The top of a replaceable pH electrode needs an insulating end piece that carries its two contact pins and closes the tube. With the tube's rim and axis as zero, the bore is 10 mm, the rim 11.9 mm outside, and a keyway 1.6 mm wide and 1.1 mm deep at the front fixes the pins' direction; the 1.5 mm pins stand 3 mm left and right, each with a 3 mm collar whose underside is 1 mm above the rim. Silver wires of 0.4 mm come up at 1.3 mm left, and at 3 mm right and 1.7 mm back, to be soldered to the collars; afterwards resin must be poured in below. The end enters a bore of about 12 mm, plugging takes some 8 N, and 30,000 a year are needed.

Soldering next to the plastic rules out ordinary housing grades. I choose PBT with 30% glass, which bears the iron briefly, and mould it round the pins, whose collars keep them from being pushed through.

A disc 11 mm across and 1 mm thick rests on the rim and carries the collars. It clears the 12 mm bore, and its upper edge is chamfered to find the way in. Below it a 9.8 mm plug, also 1 mm deep, centres the piece with 0.1 mm of play a side. So each pin is held over 2 mm. A 1.5 mm wide key on the plug drops into the keyway and sets the pins' direction.

The left wire comes up inside a 3 mm hole in the middle, which is also where the resin goes in. The right wire has its own 1.2 mm hole, and the air leaves there. Between these holes and the pins 0.75 mm of plastic remains.

The model, in OpenSCAD:

```openscad
// Pin header.

$fn = 96;

DRAFT = 0.6;
LEAD_IN = 0.4;
PLAY = 0.1;
SHELL_BORE = 9.6;
SHELL_TOP = 4.5;
BUNG_STEP = 0.2;
HEADER_D = 11;
HEADER_T = 2;
HEADER_KEY = 1.5;
POUR_D = 3;
WIRE_HOLE = 1.2;
PIN_D = 1.5;
PIN_X = 3;
PIN_COLLAR_D = 3;
SLOPE = tan(DRAFT);
eps = 0.01;

function chamber_r(z) = SHELL_BORE / 2 - (SHELL_TOP - z) * SLOPE;

function mouth_r(z) = chamber_r(z) + BUNG_STEP;

module hole(d) {
    cylinder(h = HEADER_T + 2 * eps, d = d, center = true);
}

module header() {
    difference() {
        union() {
            // flange, chamfered around its top
            cylinder(h = HEADER_T / 2 - LEAD_IN, d = HEADER_D);
            translate([0, 0, HEADER_T / 2 - LEAD_IN])
                cylinder(h = LEAD_IN, r1 = HEADER_D / 2, r2 = HEADER_D / 2 - LEAD_IN);
            translate([0, 0, -HEADER_T / 2])
                cylinder(h = HEADER_T / 2, r = mouth_r(SHELL_TOP) - PLAY);
            // key that drops into the tube's keyway and sets the pins' direction
            translate([-HEADER_KEY / 2, -(HEADER_D / 2 - PLAY), -HEADER_T / 2])
                cube([HEADER_KEY, HEADER_D / 2 - PLAY, HEADER_T / 2]);
        }
        for (x = [-PIN_X, PIN_X])
            translate([x, 0, 0])
                hole(PIN_D);
        // the wires come up beside the pins' collars; the resin goes in by one hole and the air out by the other
        hole(POUR_D);
        translate([PIN_X, (PIN_COLLAR_D + WIRE_HOLE) / 2, 0])
            hole(WIRE_HOLE);
    }
}

header();
```
